A cryopump's small displacer rides on top of its large one. This part links them, closes the small one's lower end and leads helium into it. Heights are from the large displacer's top face.

- Large displacer: 9 mm socket, 12 mm deep, with a 4 mm cross pin 6 mm down. The two cylinders may be slightly out of line.
- Small cylinder: 20 mm bore. Its mouth, with a 1 mm chamfer, is 1 mm above the face at the top of the stroke and 21 mm at the bottom. The seal must never leave the bore.
- Seal: 17 × 20 × 2.9 mm, directly below the small displacer.
- Small displacer: starts at 28 mm. M16 × 1 thread 7 mm deep, its run-out ending at 9.5 mm, then a 15 mm plain bore; a porous disc to be held 10 mm in.
- Load: 21 N each way, 72 rpm.
- Helium at 60–90 K.
- 300 a year.

The length follows from the stroke. At the bottom the cylinder's mouth is 21 mm above the large displacer, and its chamfer takes another 1 mm. A neck 22 mm long therefore keeps the 19.4 mm collar, and the seal above it, inside the bore.

The neck is only 12 mm across, so gas can flow round it to a 4 mm cross hole. From there an 8 mm bore leads up to the porous disc, opening to 12 mm over the last 2 mm to spread the flow.

The thread's run-out would leave a gap round the disc. A plain nose of 14.6 mm therefore reaches 3 mm beyond the thread and holds the disc in the 15 mm bore.

The link is 8.8 mm in a 9 mm socket, with a 4.1 mm pin hole. That play lets the small displacer follow its own cylinder.

The whole plug is at one temperature, so it needn't insulate. Aluminium 6061-T6 turns cleanly to the fine thread and the 1.3 mm rim of the nose.

CAD program (build123d, mm):

```python
"""Second plug. Its nose holds the porous disc in the plain bore, beyond the thread."""

from build123d import *

DISPLACER2_D = 19.7
THREAD2 = 16
PITCH2 = 1
BED2_D = 15
PLUG2_D, PLUG2_NECK, PLUG2_T, SEAL2_ROOT, SEAL2_W, SCREW2_L, PLUG2_NOSE = 12, 22, 3, 17, 3, 7, 3
LINK_D = 9
LINK_L = 12
CROSS_PIN = 4
PLENUM = 4
GAS_HOLE = 4
CAN_D = 120


def boss(d, z0, z1, at=((0, 0),), plane=Plane.XY, mode=Mode.ADD):
    with BuildSketch(plane.offset(z0)) as sketch:
        with Locations(*at):
            Circle(d / 2)
    extrude(sketch.sketch, z1 - z0, mode=mode)


def hole(d, z0, z1, at=((0, 0),), plane=Plane.XY):
    boss(d, z0, z1, at, plane, Mode.SUBTRACT)


def cross_hole(d, z, angle=0):
    hole(d, -CAN_D, CAN_D, plane=radial(angle, z))


def turn(*points, mode=Mode.ADD):
    with BuildSketch(Plane.XZ) as sketch:
        Polygon(*points, align=None)
    revolve(sketch.sketch, Axis.Z, mode=mode)


def groove(root, z0, z1):
    turn((root / 2, z0), (root, z0), (root, z1), (root / 2, z1), mode=Mode.SUBTRACT)


def rims(part, *circles):
    """The round edges with these diameters and heights."""
    return [e for e in part.edges().filter_by(GeomType.CIRCLE)
            if any(abs(2 * e.radius - d) + abs(e.arc_center.Z - z) < 0.001 for d, z in circles)]


def radial(angle, z):
    """A plane through the pump's axis that looks outward at this angle and height."""
    return Plane(Pos(0, 0, z) * Rot(0, 0, angle + 90) * Rot(90, 0, 0))


shoulder = PLUG2_NECK + PLUG2_T + SEAL2_W
tip = shoulder + SCREW2_L + PLUG2_NOSE
with BuildPart() as part:
    boss(LINK_D - 0.2, 1 - LINK_L, 0)
    boss(PLUG2_D, 0, PLUG2_NECK)
    boss(DISPLACER2_D - 0.3, PLUG2_NECK, PLUG2_NECK + PLUG2_T)
    boss(THREAD2, PLUG2_NECK + PLUG2_T, shoulder + SCREW2_L)
    boss(SEAL2_ROOT, PLUG2_NECK + PLUG2_T, shoulder)
    groove(THREAD2 - 1.5, shoulder, shoulder + 2 * PITCH2)
    chamfer(rims(part, (THREAD2, shoulder + SCREW2_L), (LINK_D - 0.2, 1 - LINK_L)), 0.7)
    boss(THREAD2 - 1.4, shoulder + SCREW2_L, tip)
    hole(2 * GAS_HOLE, PLUG2_NECK - 2 * GAS_HOLE, tip)
    hole(BED2_D - 3, tip - PLENUM / 2, tip)
    cross_hole(GAS_HOLE, PLUG2_NECK - GAS_HOLE)
    cross_hole(CROSS_PIN + 0.1, -LINK_L / 2)

result = part.part
```
